- Left flank of a driverless forklift's head; taken off often for service. Twelve a year.
- Datum: x outward from the vehicle's centre, y from the bulkhead's back (front is negative), z from the floor.
- Bulkhead front face at y = -15; deck top at z = 230.
- The front cover's edge is at x = 322 up to z = 1,020, then spreads to x = 395 at z = 1,165. From there a console stands at x = 395 up to z = 1,275.
- A post at y = -73, leaning in by 1.5°, has M6 threads at z = 420, 590 and 885. Magnets at y = -245 hold steel discs glued inside the cover.
- A charging plate, 124 × 46 mm, lies at y = -160, z = 303, with its face at x = 461. It must stay open to the charger.
- The head needs an air opening low on this side.

Service access decides how it is held: three screws near the back edge, magnets in front. The screws need 8 mm holes, because each gets a steel sleeve that takes the clamping force; the plastic alone would creep and crack.

The cover is vacuum formed from ABS with a 4 mm wall, which suits twelve a year. It is one flank with a corner of 150 mm radius that turns on to the front. The front part slopes by 10° or more, so the piece comes off its tool sideways. The flank leans in by 1.5° like the post it lies on.

The outer face passes x = 461 at the charging plate's height, so the plate sits flush in a window of 128 × 50 mm, 2 mm larger all round. A slot of 125 × 10 mm above it lets air through.

The back edge keeps 1 mm from the bulkhead. The front edge follows the neighbouring cover with a 2 mm seam and runs out at the shoulder. From z = 1,165 up it lies at x = 392: the flank leans in until its inner face is at x = 393.6 at the shoulder, so it keeps its full wall. A cut at x = 397, 2 mm from a console at x = 395, would thin the top 18 mm from 4 mm to 0.7 mm, which would chip on a cover that comes off so often.

The designers of front cover and console are asked to bring their edges in by 5 mm, to x = 390 at z = 1,165 and above, and to end the console's seal at x = 391; at x = 395 their edges would overlap this one by 3 mm. At the shoulder the flank then stands 3.6 mm from the console.

CAD program (FreeCAD, mm):

```python
"""Left cover. Here x runs from left to right, so the part lies at negative x."""

import math
import FreeCAD as App
import Part
from FreeCAD import Vector

BULKHEAD_T = 15
FACE_Y = -BULKHEAD_T
DECK_Z = 205
DECK_T = 25
DECK_TOP = DECK_Z + DECK_T
WALL, SEAM = 4, 2
COVER_Z = 231
BROW_Z = 1166
SHOULDER_Z = 1275
COVER_HALF, COVER_TAPER, COVER_FRONT, COVER_BOW, COVER_CORNER = 463, 1.5, 443, 1800, 150
CROWN_Z, FACE_SLOPE, SIDE_SLOPE = 910, 0.78, 0.16  # the skin leans in above CROWN_Z, to these slopes at the brow
WHITE_HALF, FLARE_Z, FLARE_HALF = 323, 1020, 391  # up to the shoulder, the cut stays clear of the flank's leaning wall
COVER_BACK = FACE_Y - 1
SIDE_POST_Y = -73
SIDE_SCREW_Z = (420, 590, 885)
VENT, VENT_AT = (125, 10), (-160, 371)
CHARGER = (124, 46)
CHARGER_AT = (-160, 303)
WINDOW = (CHARGER[0] + 4, CHARGER[1] + 4, 6)
LIMITER_HOLE = 8


def skin_row(z):
    """Half width, front and bow radius of the head at a height."""
    run = BROW_Z - CROWN_Z
    u = min(max(z - CROWN_Z, 0), run) / run
    lean = run * u * u / 2 + max(z - BROW_Z, 0)
    half = COVER_HALF - (z - DECK_TOP) * math.tan(math.radians(COVER_TAPER)) - SIDE_SLOPE * lean
    return half, COVER_FRONT - FACE_SLOPE * lean, COVER_BOW / (1 - 0.98 * u * u * (3 - 2 * u))


def inset_row(z, wall):
    (half, front, bow), above, below = skin_row(z), skin_row(z + 1), skin_row(z - 1)
    return half - wall * math.hypot(1, (above[0] - below[0]) / 2), front - wall * math.hypot(1, (above[1] - below[1]) / 2), bow - wall


def skin_section(z, wall):
    half, front, bow = inset_row(z, wall)
    corner, back = COVER_CORNER - wall, 40
    side_y = bow - front - math.sqrt((bow - corner) ** 2 - (half - corner) ** 2)
    x = (half - corner) * bow / (bow - corner)
    y = bow - front - math.sqrt(bow**2 - x**2)
    # the middle of the corner arc
    turn = math.atan2(y - side_y, x - (half - corner)) / 2
    mid_x = half - corner + corner * math.cos(turn)
    mid_y = side_y + corner * math.sin(turn)

    bow_left, bow_right = Vector(-x, y, z), Vector(x, y, z)
    side_left, side_right = Vector(-half, side_y, z), Vector(half, side_y, z)
    back_left, back_right = Vector(-half, back, z), Vector(half, back, z)
    section = [
        Part.Arc(bow_left, Vector(0, -front, z), bow_right),
        Part.Arc(bow_right, Vector(mid_x, mid_y, z), side_right),
        Part.LineSegment(side_right, back_right),
        Part.LineSegment(back_right, back_left),
        Part.LineSegment(back_left, side_left),
        Part.Arc(side_left, Vector(-mid_x, mid_y, z), bow_left),
    ]
    return Part.Wire([curve.toShape() for curve in section])


def skin(wall=0):
    """The head's outer body, or the room inside that wall."""
    sections = [skin_section(z, wall) for z in range(CROWN_Z - 23 * 32, SHOULDER_Z + 64, 32)]
    return Part.makeLoft(sections, True, False, False, 8)


def on_side(side, y, z):
    """The place on the flank of a side cover."""
    return App.Placement(Vector(side * skin_row(z)[0], y, z), App.Rotation(Vector(0, 1, 0), side * (90 - COVER_TAPER)))


def seam_line(by):
    """The seam between front cover and side cover, seen from the front: (x, z)."""
    return [(WHITE_HALF + by, COVER_Z), (WHITE_HALF + by, FLARE_Z), (FLARE_HALF + by, BROW_Z - SEAM / 2)]


def make_vent():
    """The vent's slot, long in y, centred on the origin."""
    length, width = VENT
    r, end, low = width / 2, (length - width) / 2, -2 * WALL
    profile = [
        Part.LineSegment(Vector(r, -end, low), Vector(r, end, low)),
        Part.Arc(Vector(r, end, low), Vector(0, end + r, low), Vector(-r, end, low)),
        Part.LineSegment(Vector(-r, end, low), Vector(-r, -end, low)),
        Part.Arc(Vector(-r, -end, low), Vector(0, -end - r, low), Vector(r, -end, low)),
    ]
    face = Part.Face(Part.Wire([curve.toShape() for curve in profile]))
    return face.extrude(Vector(0, 0, 4 * WALL))


def make_window():
    """The charger's window, long in y, centred on the origin."""
    length, width, radius = WINDOW
    window = Part.makeBox(width, length, 4 * WALL, Vector(-width / 2, -length / 2, -2 * WALL))
    return window.makeFillet(radius, [e for e in window.Edges if e.BoundBox.ZLength > WALL])


def make_right_cover():
    edge = seam_line(SEAM / 2)
    cover = Part.makeBox(500 - edge[0][0], 500 + COVER_BACK, SHOULDER_Z - COVER_Z, Vector(edge[0][0], -500, COVER_Z))
    cover = cover.common(skin()).cut(skin(WALL))

    points = edge[1:] + [(edge[2][0], SHOULDER_Z + 10), (300, SHOULDER_Z + 10), (300, FLARE_Z)]
    flare = Part.Face(Part.makePolygon([Vector(x, 0, z) for x, z in points + points[:1]]))
    cover = cover.cut(flare.extrude(Vector(0, -COVER_FRONT, 0)))

    cover = cover.cut(make_vent().transformed(on_side(1, *VENT_AT).toMatrix()))
    for z in SIDE_SCREW_Z:
        hole = Part.makeCylinder(LIMITER_HOLE / 2, WALL + 2, Vector(0, 0, -WALL - 1))
        cover = cover.cut(hole.transformed(on_side(1, SIDE_POST_Y, z).toMatrix()))
    return cover


cover = make_right_cover().mirror(Vector(0, 0, 0), Vector(1, 0, 0))
cover = cover.cut(make_window().transformed(on_side(-1, *CHARGER_AT).toMatrix()))

result = cover
Part.show(result)
```
